- Closes the bore of a butterfly valve by a quarter turn, and seals on a soft lip.
- Datum: pipe axis, and the stem's plane; front is minus.
- Seat lip: free bore 95 mm, crest 15.8 mm in front. It must not be pierced by the stem, and the disc must draw back from it on opening (counter-clockwise from above).
- Stem: 15.95 mm, upright, 1.5 mm left of the pipe axis, cross-drilled 6 mm at 25 mm above and below it, square to the pipe when shut.
- Thrust spacers: 21 mm wide, inner faces 88.15 mm apart.
- Body stop: 44 to 51 mm left of the axis, face at −11.5 mm.
- Open, it swings into pipe of 102.3 mm bore, beyond −30 and +24 mm.
- Loads: 19.6 bar from either side (14.2 kN), 59 N m from the stem.
- Water, glycol, steam at 160 °C; 3,000 a year.

The rim is a band of a sphere, radius 50.5 mm, centred on the pipe axis in the stem's plane. The stem stands 1.5 mm aside, so opening carries that centre away from the seat. The band lies wholly in front of the stem and is unbroken. Both its edges are rounded by 1.5 mm, so they ease the lip open instead of cutting it.

I cast it in 316 by the lost-wax process, for corrosion and a near-finished hub. Then the rim is turned and the bore reamed.

The plate is 10.5 mm thick. Half the load, 7.1 kN, acts 20.4 mm from the middle: 145 N m, or about 90 MPa even if the hub is ignored.

The hub is 24 mm across, which leaves 4 mm round the stem, and 88 mm long, which leaves 0.15 mm of float. The pin holes go right through, so pins can be driven in and out.

The part in FreeCAD (millimetres):

```python
"""Disc."""

import math

import FreeCAD as App
import Part
from FreeCAD import Vector

STEM_X = -1.5  # the second offset, which cams the disc off its seat
SPHERE_R, DISC_FACE_D = 50.5, 80
DISC_FRONT, RIM_FRONT, DISC_BACK = -22, -19, -11.5
RIM_EDGE = 1.5  # both edges of the sphere are rounded, and ease the lip open
HUB_D, HUB_L, HUB_BLEND = 24, 88, 3
PIN_D, PIN_ZS = 6, (-25, 25)  # parallel to the face and right through the hub: driven in and out with the disc open
BORE_D = 16


def on_sphere(y):
    return Vector(math.sqrt(SPHERE_R**2 - y**2), y, 0)


def hub():
    """The hub along the stem, blended into the back of the plate."""
    r = HUB_D / 2
    mid = HUB_BLEND * (1 - math.sqrt(0.5))  # the middle of a blend, from the corner it fills
    right, left = Vector(r, 0, 0), Vector(-r, 0, 0)
    left_top = Vector(-r, DISC_BACK + HUB_BLEND, 0)
    left_foot = Vector(-r - HUB_BLEND, DISC_BACK, 0)
    right_foot = Vector(r + HUB_BLEND, DISC_BACK, 0)
    right_top = Vector(r, DISC_BACK + HUB_BLEND, 0)
    outline = [
        Part.Arc(right, Vector(0, r, 0), left),
        Part.LineSegment(left, left_top),
        Part.Arc(left_top, Vector(-r - mid, DISC_BACK + mid, 0), left_foot),
        Part.LineSegment(left_foot, right_foot),
        Part.Arc(right_foot, Vector(r + mid, DISC_BACK + mid, 0), right_top),
        Part.LineSegment(right_top, right),
    ]
    face = Part.Face(Part.Wire([curve.toShape() for curve in outline]))
    face.translate(Vector(STEM_X, 0, -HUB_L / 2))
    return face.extrude(Vector(0, 0, HUB_L))


def disc_section():
    """Half of the turned plate: its face, a chamfer, and the sphere that seals."""
    front, back = on_sphere(RIM_FRONT), on_sphere(DISC_BACK)
    rim = Part.Arc(front, on_sphere((RIM_FRONT + DISC_BACK) / 2), back).toShape()
    sides = Part.makePolygon([
        back,
        Vector(0, DISC_BACK, 0),
        Vector(0, DISC_FRONT, 0),
        Vector(DISC_FACE_D / 2, DISC_FRONT, 0),
        front,
    ])
    return Part.Face(Part.Wire([rim] + sides.Edges))


plate = disc_section().revolve(Vector(0, 0, 0), Vector(0, 1, 0), 360)
# the rim's two edges are the second and third smallest circles of the plate
circles = sorted(
    (e for e in plate.Edges if isinstance(e.Curve, Part.Circle)),
    key=lambda e: e.Curve.Radius,
)
plate = plate.makeFillet(RIM_EDGE, circles[1:3])

bore = Part.makeCylinder(BORE_D / 2, 2 * HUB_L, Vector(STEM_X, 0, -HUB_L))
pins = [
    Part.makeCylinder(PIN_D / 2, 2 * HUB_D, Vector(-HUB_D, 0, z), Vector(1, 0, 0))
    for z in PIN_ZS
]

result = plate.fuse(hub()).removeSplitter().cut(bore)
for pin in pins:
    result = result.cut(pin)
Part.show(result)
```
